A servo in the right tail panel of a survey drone is mounted on the cover that closes its bay from below, so that both come out together. With x aft from the control surface's hinge, y outward from the link's middle and z up from the hinge axis, the skin's window spans x = -65.5 to -16.5 and y = -41.5 to 15.5 with 3.5 mm corners; the bay's seats lie at z = -6.4, with holes for 2.2 mm tapping screws at x = -50 and -24, y = -36.5 and 10.5, and the panel's surface rises from z = -9.8 at the front to -8.1 at the rear. The servo's output lies at x = -43.6, z = 0, its ears rest at y = -14.7 with holes at x = -52.1 and -24.1, and its 13 mm arm swings below the surface and pulls the link with up to 58 N; 100 covers are needed a year.

A curved outside, a flat inside and two posts make this a natural sintered PA12 piece. The outer face is the panel's own surface, so the cover lies flush. It measures 48 x 56 mm, 0.5 mm inside the window all round, and is 3.4 mm thick at the front and 1.7 mm at the rear.

The servo lies on its side, so its ears need upright faces. Two posts, 4.6 x 7 mm, rise to z = 4 and take its screws in 1.7 mm pilot holes. At 58 N each post bends with 29 N x 6.4 mm, 7.5 MPa; the link's sideways offset adds about 5 MPa. PA12 bears that easily.

A slot 10.5 mm wide and nearly 39 mm long lets the arm and link swing out through the cover. Its four screw heads are let in until 1.2 mm of nylon remains under each, bearing on the seats.

The model, in build123d:

```python
"""Right tail servo cover.

The brief's datum lies at x = 908 (the hinge) and y = 156 (the link's middle); z is the same.
"""

import functools
import math
from bisect import bisect
from build123d import *

BOND = 0.2  # gap between the servo arm and the link
CLEAR = {2.2: 2.5, 3: 3.4, 4: 4.5}  # clearance holes
PILOT = 1.7  # for the 2.2 tapping screws
CHORD = 224
WING_FOIL = (0.13, 0.06, 1.2)  # thickness and camber as shares of the chord, depth of the flat underside
EDGE = 0.9  # half the thickness of a trailing edge
JOINT_Y = 553  # the outer panel comes off here
TIP_Y = 1218  # the tip cap begins
WING_PLAN = [(JOINT_Y, 0, CHORD), (750, 13, CHORD), (900, 24, CHORD), (1050, 37, 222), (1150, 48, 217), (TIP_Y, 60, 211)]
ARM, HORN, LINK = 13, 19, 46  # servo arm, horn or lever, link: between centres
LINK_T = 2
HORN_REACH = 2  # its eye lies this far behind the hinge
SERVO_EARS = (-19.5, 8.5)
ARM_FACE = 13.5
LINK_MID = ARM_FACE + BOND + LINK_T / 2
TAIL_FOIL = (0.11, 0)
TAIL_ROOT = 55.5
TAIL_CAP = 420
TAIL_PLAN = [(TAIL_ROOT, 781, 966), (TAIL_CAP, 832, 966)]
TAIL_HINGE = (908, 0)
TAIL_LINK_Y = 156
TAIL_HORN_EYE = (TAIL_HINGE[0] + HORN_REACH, -HORN)
TAIL_SERVO = (TAIL_HORN_EYE[0] - math.sqrt(LINK ** 2 - (HORN - ARM) ** 2), TAIL_LINK_Y - LINK_MID, 0)
TAIL_SERVO_COVER = (843, 891, 115, 171)
TAIL_SEAT_Z, TAIL_HEAD_Z = -6.4, -7.6
TAIL_SERVO_SCREWS = [(x, y) for x in (858, 884) for y in (119.5, 166.5)]


def between(rows, x):
    """The row of a table at x, on curves that pass through its rows and never overshoot them."""
    steps = [b[0] - a[0] for a, b in zip(rows, rows[1:])]
    rates = [[(v - u) / h for u, v in zip(a, b)] for a, b, h in zip(rows, rows[1:], steps)]
    slopes = [rates[0], *([2 * p * q / (p + q) if p * q > 0 else 0 for p, q in zip(a, b)] for a, b in zip(rates, rates[1:])), rates[-1]]
    k = min(max(bisect([r[0] for r in rows], x) - 1, 0), len(steps) - 1)
    h, t = steps[k], (x - rows[k][0]) / steps[k]
    if not 0 <= t <= 1:
        return [v + (x - rows[k + (t > 1)][0]) * s for v, s in zip(rows[k + (t > 1)], slopes[k + (t > 1)])][1:]
    return [(1 + 2 * t) * (1 - t) ** 2 * a + t * (1 - t) ** 2 * h * p + t * t * (3 - 2 * t) * b + t * t * (t - 1) * h * q
            for a, b, p, q in zip(rows[k], rows[k + 1], slopes[k], slopes[k + 1])][1:]


def spaced(a, b, count):
    return [a + (b - a) * k / (count - 1) for k in range(count)]


def foil_z(u, chord, foil, side):
    """Height of a four-digit section's upper (1) or lower (-1) face at the share u of its chord; the camber peaks at 0.4."""
    thick, camber, *flat = foil
    half = 5 * thick * (0.2969 * math.sqrt(u) - 0.126 * u - 0.3516 * u ** 2 + 0.2843 * u ** 3 - 0.1036 * u ** 4)
    mean = camber * ((0.8 * u - u * u) / 0.16 if u < 0.4 else (0.2 + 0.8 * u - u * u) / 0.36)
    if flat and side < 0:  # behind the nose the underside runs out flat
        return -(max((half - mean) * chord, 0) ** 3 + (flat[0] * math.tanh(8 * u)) ** 3) ** (1 / 3)
    return (mean + side * half) * chord + side * EDGE * u


def foil_points(lead, trail, foil, side, wall=0.0, until=None):
    """Points (x, z) along one face of a section from its nose to x = until, a wall's thickness inside it."""
    chord, points = trail - lead, []
    for t in spaced(0, math.pi / 2, 17):
        u = (1 - math.cos(t)) * ((until or trail) - lead) / chord
        slope = math.atan2(foil_z(u + 1e-7, chord, foil, side) - foil_z(u, chord, foil, side), 1e-7 * chord) if t else side * math.pi / 2
        fade = 1 - (2 * t / math.pi) ** 8  # the last point keeps its x
        points.append((lead + u * chord + side * wall * math.sin(slope) * fade, foil_z(u, chord, foil, side) - side * wall * math.cos(slope)))
    return points


def spline(points):
    return Edge.make_spline([Vector(p) for p in points], parameters=list(range(len(points))))


def foil_wire(y, lead, trail, foil, wall=0.0, until=None):
    upper, lower = (spline([(x, y, z) for x, z in foil_points(lead, trail, foil, side, wall, until)]) for side in (1, -1))
    return Wire([upper, Edge.make_line(upper @ 1, lower @ 1), lower])


def wing_plan(y):
    """Leading and trailing edge of the wing at y."""
    return between(WING_PLAN, y) if y > JOINT_Y else (0, CHORD)


def tail_plan(y):
    return between(TAIL_PLAN, y)


SECTIONS = {"centre": (wing_plan, WING_FOIL), "outer": (wing_plan, WING_FOIL), "tail": (tail_plan, TAIL_FOIL)}


def panel(plan, foil, y0, y1, wall=0.0, until=None):
    """The stretch y0 to y1 of a wing or tail panel, or with a wall the room inside it as far back as until."""
    straight = plan is tail_plan or y1 <= JOINT_Y
    places = spaced(y0, y1, 2 if straight else round((y1 - y0) / 70) + 2)
    return Solid.make_loft([foil_wire(y, *plan(y), foil, wall, until) for y in places])


def block(x0, x1, y0, y1, z0, z1):
    return Solid.make_box(abs(x1 - x0), abs(y1 - y0), abs(z1 - z0), Plane((min(x0, x1), min(y0, y1), min(z0, z1))))


def rod(a, b, d):
    a, b = Vector(a), Vector(b)
    return Solid.make_cylinder(d / 2, (b - a).length, Plane(a, z_dir=b - a))


def peg(place, d, top, bottom):
    """A cylinder on the z axis of a place, between two heights."""
    return place * rod((0, 0, bottom), (0, 0, top), d)


def rounded(x0, x1, y0, y1, radius):
    plain = Face(Wire.make_polygon([(x0, y0), (x1, y0), (x1, y1), (x0, y1)]))
    return plain.fillet_2d(radius, plain.vertices())


def servo_cover(kind, outline, servo, way, seat_z, head_z, screws):
    """Lies flush in the lower skin and carries a servo on two posts. way: 1 if the servo's case lies ahead of its output, -1 if behind."""
    x, y, z = servo
    with BuildPart() as cover:
        extrude(Pos(0, 0, seat_z) * rounded(*outline, 3), amount=10, dir=(0, 0, -1))
        add(panel(*SECTIONS[kind], outline[2] - 6, outline[3] + 6), mode=Mode.INTERSECT)
        for ear in SERVO_EARS:
            add(block(x + way * ear - 2.3, x + way * ear + 2.3, y - 7, y, seat_z - 0.5, z + 4))
            add(rod((x + way * ear, y - 7, z), (x + way * ear, y, z), PILOT), mode=Mode.SUBTRACT)
        add(block(x - 15, outline[1] - 3, y + LINK_MID - 7, y + LINK_MID + 3.5, seat_z - 14, seat_z + 1), mode=Mode.SUBTRACT)  # the arm and the link swing here
        add([cutter for place in screws for cutter in (peg(Pos(*place), 4.8, head_z, head_z - 10), peg(Pos(*place), CLEAR[2.2], seat_z + 1, head_z))], mode=Mode.SUBTRACT)
    return cover.part


@functools.cache
def make_right_tail_servo_cover():
    return servo_cover("tail", TAIL_SERVO_COVER, TAIL_SERVO, -1, TAIL_SEAT_Z, TAIL_HEAD_Z, TAIL_SERVO_SCREWS)


result = make_right_tail_servo_cover()
```
